Where two hollow shafts of a robot's wrist meet at an angle of 50°, their bevel teeth lie open to the hose way. A lining must keep the paint hoses off the teeth and the grease off the hoses.

On each side, measured from the point where the axes cross:
- The shaft has a ground seat of 77.4 mm, round from 20.8 to 33.5 mm, and turns on the lining by up to four turns each way.
- A rubber X-ring of 2.62 mm section seals at 29 mm and stays with the lining.
- Hose way: 70 mm clear, with as gentle a bend as will fit.

Further requirements:
- The lining itself must not turn, though no screw can reach it.
- Grease outside; hoses sliding inside.
- 600 a year.

A bent tube answers most of this: its two legs sit in the two shafts, and the angle between them keeps it from turning with either. No core would draw from a bend with straight legs, so at 600 a year it is printed in PA12 powder and tumbled smooth. Nylon also runs well on ground steel.

The outside is 77 mm, with 0.2 mm of play all round in the seats. Each leg ends at 33 mm, 0.5 mm short of the seat's end.

Outside, the bend has a radius of 40 mm, so it ends 40 x tan 25° = 18.7 mm from the crossing, before the round seats begin. The bore can bend more gently for the hoses, and has 50 mm. The wall is 3.5 mm in the legs, 1.5 mm under the seals' grooves and about 2.5 mm at the inside of the bend.

Each groove is 2.9 mm wide and leaves the X-ring 2.2 mm of height. It is squeezed by 0.42 mm, twice what the liner can float.

The model, in OpenSCAD:

```openscad
// Wrist liner. Bridges a twist mesh: it keeps the hoses off the teeth, and the grease out of the hose way. The ground bores of the two gears turn on its legs, and their angle keeps it from turning with them.

$fn = 192;
eps = 0.01;

WRIST_ANGLE = 50;
A4 = [0, -90, 0];
A5 = [0, 90 + WRIST_ANGLE, 0];
BORE = 70;
X_GROOVE = 2.9;
LINER_GLAND = 2.2;
SEAL_PLAY = 0.4;
// it bends round these radii outside and inside
LINER_D = 77;
LINER_BEND = [40, 50];
LINER_END = 33;
LINER_SEAL_Z = 29;

LINER_SEAT = LINER_D + SEAL_PLAY;

module rod(d, z0, z1) {
    translate([0, 0, z0])
        cylinder(d = d, h = z1 - z0);
}

module seal_groove(d, floor, z) {
    rotate_extrude()
        translate([floor / 2, z - X_GROOVE / 2])
            square([(d - floor) / 2, X_GROOVE]);
}

// A bend from axis 4 into axis 5, with a straight leg on each.
module elbow(d, radius, end) {
    leg = radius * tan(WRIST_ANGLE / 2);
    translate([-leg, 0, -radius])
        rotate([-90, -90, 0])
            rotate_extrude(angle = WRIST_ANGLE)
                translate([radius, 0])
                    circle(d = d);
    for (on = [A4, A5])
        rotate(on)
            rod(d, leg - eps, end);
}

difference() {
    elbow(LINER_D, LINER_BEND[0], LINER_END);
    elbow(BORE, LINER_BEND[1], LINER_END + eps);
    for (on = [A4, A5])
        rotate(on)
            seal_groove(LINER_D + 1, LINER_SEAT - 2 * LINER_GLAND, LINER_SEAL_Z);
}
```
